- Keeps a winch's pawl against its ratchet wheel. The pawl hangs so that its weight, about 20 g, swings it out of the teeth; if it stays out, the load drops.
- Pawl pin: a 16 mm shoulder, 8.4 mm long, between the frame wall and the pawl.
- Wall: 4 mm thick, with a 3 mm hole 16.3 mm from the pin's axis, 51° from the pawl's centre line on the side away from the wheel.
- Pawl: 5 mm thick with 0.6 mm of end play. Its back edge is free 17 mm from the pin, 7.4 mm off the centre line.
- Motion: 6° at every tooth, 18 teeth a crank turn; up to 33° by hand.
- Torque on the pawl: 10 to 30 N mm.
- Salt air, no servicing. 6,000 a year.

A torsion spring fits the space that is already there, round the pin's shoulder. It is 0.8 mm wire of 301 spring stainless, wound and bent on a wire former.

The coil has 2.6 turns at 19 mm mean diameter. That leaves 1.1 mm all round the shoulder, which matters because lifting the pawl winds the coil tighter. It is made with 40° less winding than it has in place, which is how the program draws it; made as drawn, it wouldn't press on the pawl at all. With 165 mm of wire at work, each degree gives 185,000 x π x 0.8⁴ / (64 x 165) x π / 180 = 0.39 N mm. That makes about 16 N mm with the pawl in the teeth, and 29 N mm when it is lifted 33° by hand. The pawl's weight makes only about 1 N mm, and the wire sees at most 32 x 29 / (π x 0.8³) = 580 MPa.

One leg ends in a hook that reaches 5.3 mm into the wall's hole, right through the sheet, so it can't creep out. The other hook crosses the pawl's back edge. It ends in a 6 mm lip bent over the pawl's outer face, which keeps the wire from slipping under the pawl.

CAD program (FreeCAD, mm):

```python
"""Pawl spring. One hook stands in the wall, the other bears on the pawl's back and is kept there by a lip over its face; lifting the pawl winds the coil tighter.

Drawn as it sits in place; it is made with 40 degrees less winding. The z axis is the pin's axis and runs from the wall toward the pawl; z = 0 is 0.7 mm off the wall's face.
"""

import FreeCAD as App
import Part
from FreeCAD import Vector

WIRE_D = 0.8
COIL_R = 9.5
COIL_PITCH = 1.6
COIL_SWEEP = 934
SPRING_LEGS = (14, 16.5)
SPRING_HOOKS = (6, 10.5)
SPRING_LIP = 6
HOOK_R = 1.6


def rounded_edges(points, radius):
    """Edges of an open polygon with square corners, each rounded to the radius."""
    edges = []
    start = points[0]
    for before, corner, after in zip(points, points[1:], points[2:]):
        back = (before - corner).normalize()
        ahead = (after - corner).normalize()
        arc_start = corner + back * radius
        arc_end = corner + ahead * radius
        inward = back + ahead
        center = corner + inward * radius
        arc_mid = center - inward.normalize() * radius
        edges.append(Part.makeLine(start, arc_start))
        edges.append(Part.Arc(arc_start, arc_mid, arc_end).toShape())
        start = arc_end
    edges.append(Part.makeLine(start, points[-1]))
    return edges


coil = Part.makeHelix(COIL_PITCH, COIL_PITCH * COIL_SWEEP / 360, COIL_R)
ends = (coil.Vertexes[0].Point, coil.Vertexes[-1].Point)
first, last = coil.Edges[0], coil.Edges[-1]
tangents = (first.tangentAt(first.FirstParameter), last.tangentAt(last.LastParameter))

hooks = []
for end, way, leg, hook in zip((0, 1), (-1, 1), SPRING_LEGS, SPRING_HOOKS):
    tangent = tangents[end]
    along = Vector(tangent.x, tangent.y, 0) * way
    corner = ends[end] + along * leg
    tip = corner + Vector(0, 0, way * hook)
    if end:
        points = [ends[end], corner, tip, tip - along * SPRING_LIP]
    else:
        points = [tip, corner, ends[end]]
        wire_start = tip
    hooks.append(rounded_edges(points, HOOK_R))

path = Part.Wire(hooks[0] + coil.Edges + hooks[1])

profile = Part.Wire(Part.makeCircle(WIRE_D / 2, wire_start))
result = path.makePipeShell([profile], True, False)

Part.show(result)
```
